In a toy's clockwork, this gear takes the second shaft's torque and turns the third shaft three times as fast. It drives a pinion of 10 teeth, module 0.4, 20 degrees, profile shift +0.35, at 8.05 mm centres. Take the shaft's collar face as datum: the pinion's teeth run from 0 to 2.8 mm, and a larger wheel on the pinion's shaft begins at 2.8. The gear's own steel shaft has a knurled seat, 2.10 mm across and 3 mm long, beside a 3.2 mm collar. The torque is 11 N mm in use, and 62 N mm for a moment if someone forces the key backward. It should run quietly with little oil. 20,000 a year.

Three to one on a 10-tooth pinion makes 30 teeth of module 0.4, with −0.35 shift to match the pinion's +0.35. Moulded acetal runs quietly and comes out of the mould with teeth, bore and hub finished.

The forced key puts 62/6.26 = 9.9 N on a tooth's tip. With a 1.8 mm face, that tooth sees about 6 × 9.9 × 0.72/(1.8 × 0.63²) = 60 MPa. That is close to acetal's limit, acceptable only as rare misuse, and to be tested.

A hub 5 mm across and 0.4 high stops against the collar. It puts the teeth from 0.4 to 2.2 mm, inside the pinion's length and 0.6 clear of the larger wheel. The 2.05 mm bore is tight on the knurl, with a 0.3 mm lead-in at the hub.

The part in FreeCAD (millimetres):

```python
"""Second wheel. Origin on the toothed face away from the collar, z toward the collar; the hub meets the collar face at z = 2.2."""

import FreeCAD as App
import Part
from FreeCAD import Vector
from math import acos, cos, degrees, pi, radians, sin, tan

LEAD = 0.3  # lead-in of pins, spigots and bores
MODULE = 0.4
PRESSURE = 20
SHIFT = 0.35
DEDENDUM = 1.35
BACKLASH = 0.05
WHEEL_TEETH = 30
WHEEL_T = 1.8
SECOND_HUB_D = 5
SECOND_HUB = 0.4
SHAFT_D = 2
SLIP = 0.05


def polar(r, angle):
    return Vector(r * cos(radians(angle)), r * sin(radians(angle)), 0)


def gear_outline(teeth, shift, module=MODULE):
    """Involute teeth with round roots, the first one on +x."""
    pitch = module * teeth / 2
    base, tip, root = pitch * cos(radians(PRESSURE)), pitch + module * (1 + shift), pitch - module * (DEDENDUM - shift)

    def involute(r):
        a = acos(min(base / r, 1))
        return tan(a) - a

    def half(r):
        thickness = module * (pi / 2 + 2 * shift * tan(radians(PRESSURE))) - BACKLASH
        return degrees(thickness / 2 / pitch + involute(pitch) - involute(r))

    flank, edges = (base, (base + tip) / 2, tip), []
    for at in (360 * k / teeth for k in range(teeth)):
        edges.append(Part.Arc(*(polar(r, at - half(r)) for r in flank)).toShape())
        edges.append(Part.makeLine(polar(tip, at - half(tip)), polar(tip, at + half(tip))))
        edges.append(Part.Arc(*(polar(r, at + half(r)) for r in reversed(flank))).toShape())
        edges.append(Part.Arc(polar(base, at + half(base)), polar(root, at + 180 / teeth), polar(base, at + 360 / teeth - half(base))).toShape())
    return Part.Face(Part.Wire(edges))


def lead_in_bore(shape, d, z):
    """A bore on the axis, chamfered on the upward face at z."""
    shape = shape.cut(Part.makeCylinder(d / 2, 10, Vector(0, 0, -5)))
    return shape.cut(Part.makeCone(d / 2, d / 2 + LEAD, LEAD, Vector(0, 0, z - LEAD)))


WHEEL_BORE = SHAFT_D + SLIP
shift = -SHIFT
hub_d = SECOND_HUB_D
hub = SECOND_HUB
bore = WHEEL_BORE

wheel = gear_outline(WHEEL_TEETH, shift).extrude(Vector(0, 0, WHEEL_T))
wheel = wheel.fuse(Part.makeCone(hub_d / 2, hub_d / 2 - hub * tan(radians(1)), hub, Vector(0, 0, WHEEL_T))).removeSplitter()
# the foot of the hub is the only edge centred on the axis at this height
foot = [e for e in wheel.Edges if e.CenterOfMass.distanceToPoint(Vector(0, 0, WHEEL_T)) < 1e-3]
wheel = wheel.makeFillet(hub / 4, foot)
wheel = lead_in_bore(wheel, bore, WHEEL_T + hub)

result = wheel
Part.show(result)
```
